The dipper of a rock breaker arm bends hardest just above its elbow pivot, where a cylinder pulls or pushes on its tail with up to 371 kN, 596 mm from the pivot. A 40 mm side plate already covers this zone on each side. This part adds section to the lower half of that plate's outer face. With the elbow axis as datum, the plate's lower edge runs 170 mm above it and its upper edge 430 mm above it; the zone to cover reaches from about 300 mm behind the axis to 200 mm ahead. It is welded on, and sees load reversals outdoors. 120 a year.

The section is wanted low on the plate, near the edge that bending stresses most. I use a strip of 15 mm S355, 104 mm wide and 532 mm long, centred 237 mm above the elbow's axis. It adds about 7.6 x 10⁶ mm⁴ about the plate's middle, against 58.6 x 10⁶ for the 40 mm plate itself, or some 13%. It is a local help and not a second plate.

Both ends are full half-rounds of 52 mm radius. A square end would put a weld straight across the line of stress and end it in two corners, where cracks start under reversing load. The round end lets the strip take up load gradually, and the weld runs round without a stop.

The strip's lower edge stays 15 mm inside the plate's edge, which leaves a ledge for the fillet weld. It is cut flat from plate and needs no machining.

CAD program (build123d, mm):

```python
"""Tail strip."""

import math
from functools import cache
from build123d import *

UP = (0, 0, 1)
STRIP_T = 15
TAIL_STRIP = [(-268, 237, 52), (160, 237, 52)]


def outline(nodes):
    """Straight edges drawn tight round a row of corners and circles."""
    nodes = [(Vector(*n[:2]), n[2] if len(n) > 2 else 0) for n in nodes]
    normal = lambda t: Vector(math.sin(t), -math.cos(t))
    ways = [math.atan2((b - a).Y, (b - a).X) + math.asin((r - s) / (b - a).length) for (a, r), (b, s) in zip(nodes, nodes[1:] + nodes[:1])]
    with BuildSketch(mode=Mode.PRIVATE) as sketch:
        with BuildLine():
            for k, (centre, r) in enumerate(nodes):
                ahead, s = nodes[(k + 1) % len(nodes)]
                leaves = centre + normal(ways[k]) * r
                if r:
                    TangentArc(centre + normal(ways[k - 1]) * r, leaves, tangent=normal(ways[k - 1] + math.pi / 2))
                Line(leaves, ahead + normal(ways[k]) * s)
        make_face()
    return sketch.sketch


def flat(sketch, t):
    with BuildPart() as part:
        extrude(sketch, t, dir=UP)
    return part.part


@cache
def make_tail_strip():
    return flat(outline(TAIL_STRIP), STRIP_T)


result = make_tail_strip()
```
